Needed: a pinion for a hand-wound rack drive, 800 a year. One turn should move the rack by 35 to 40 mm. The same part serves as driver and as idler.

Datum: the shaft's axis, midway between the housing plates.

- **Rack:** module 1, 20°, steel. Its pitch line is 6.3 mm from the axis, its tooth tips 5.3 mm.
- **Shaft:** 4.95 mm, with a flat 2 mm from the axis, 5 mm long, centred on the datum. An M3 × 3 set screw bears on it.
- **Bush flanges:** 9.1 mm apart, one on each side.

Winding puts about 30 N on the teeth. The rack can also be pressed into mesh with up to 125 N, which loads both flanks. It runs dry and slowly.

Twelve teeth move the rack by 12 × π = 37.7 mm a turn; eleven give 34.6 and thirteen 40.8, both outside the range. Twelve teeth at 20° would be undercut without a profile shift of about 0.3, and the shaft distance of 6.3 mm asks for exactly that.

Brass C360 runs well on steel without oil. The blank is turned, reamed to 5 mm and cross-tapped while still round, then hobbed on its bore. A width of 8.8 mm leaves 0.15 mm to each bush.

The set screw sits in a gap between two teeth. Its outer end lies at 5.0 mm radius, just under the 5.05 mm root, so the rack's teeth pass over it. The 3 mm hole cuts into both neighbouring teeth. The other 5.8 mm of their width is whole. It has to carry about 125 / (2 × sin 20°) ≈ 180 N on each flank. With a form factor of 0.3 that makes 180 N / (5.8 mm × 1 mm × 0.3) ≈ 100 MPa at the tooth's root, which drawn brass bar bears.

The model, in FreeCAD:

```python
"""Pinion. The set screw lies along +x, in a gap between two teeth."""

import math
import FreeCAD as App
import Part
from FreeCAD import Vector

EDGE = 0.3
SHAFT_BORE = 5
MODULE, PRESSURE_ANGLE = 1, 20
TEETH, SHIFT, BACKLASH, PINION_W = 12, 0.3, 0.02, 8.8
PINION_R = MODULE * TEETH / 2
PINION_D = 2 * PINION_R + 2 * MODULE * (1 + SHIFT)


def polar(radius, angle):
    return Vector(radius * math.cos(math.radians(angle)), radius * math.sin(math.radians(angle)), 0)


def spline(points):
    curve = Part.BSplineCurve()
    curve.interpolate(points)
    return curve.toShape()


alpha = math.radians(PRESSURE_ANGLE)
base, root, tip = PINION_R * math.cos(alpha), PINION_R - MODULE * (1.25 - SHIFT), PINION_D / 2
thickness = MODULE * (math.pi / 2 + 2 * SHIFT * math.tan(alpha)) - BACKLASH


def half_tooth(radius):
    roll = math.acos(base / radius)
    return math.degrees(thickness / (2 * PINION_R) + math.tan(alpha) - alpha - math.tan(roll) + roll)


step, flank = 360 / TEETH, [base + (tip - base) * f for f in (0, 0.1, 0.3, 0.6, 1)]
edges = []
for k in range(TEETH):
    tooth = (k + 0.5) * step
    edges.append(Part.Arc(polar(base, tooth - step + half_tooth(base)), polar(root, tooth - step / 2), polar(base, tooth - half_tooth(base))).toShape())
    edges.append(spline([polar(r, tooth - half_tooth(r)) for r in flank]))
    edges.append(Part.Arc(polar(tip, tooth - half_tooth(tip)), polar(tip, tooth), polar(tip, tooth + half_tooth(tip))).toShape())
    edges.append(spline([polar(r, tooth + half_tooth(r)) for r in flank[::-1]]))

half = Part.Face(Part.Wire(edges)).extrude(Vector(0, 0, PINION_W / 2))
pinion = half.fuse(half.translated(Vector(0, 0, -PINION_W / 2))).removeSplitter()

pinion = pinion.cut(Part.makeCylinder(SHAFT_BORE / 2, PINION_W + 2, Vector(0, 0, -PINION_W / 2 - 1)))
sink = SHAFT_BORE / 2 + EDGE
for side in (-1, 1):
    pinion = pinion.cut(Part.makeCone(sink, 0, sink, Vector(0, 0, side * PINION_W / 2), Vector(0, 0, -side)))
pinion = pinion.cut(Part.makeCylinder(1.5, tip, Vector(0, 0, 0), Vector(1, 0, 0)))

result = pinion
Part.show(result)
```
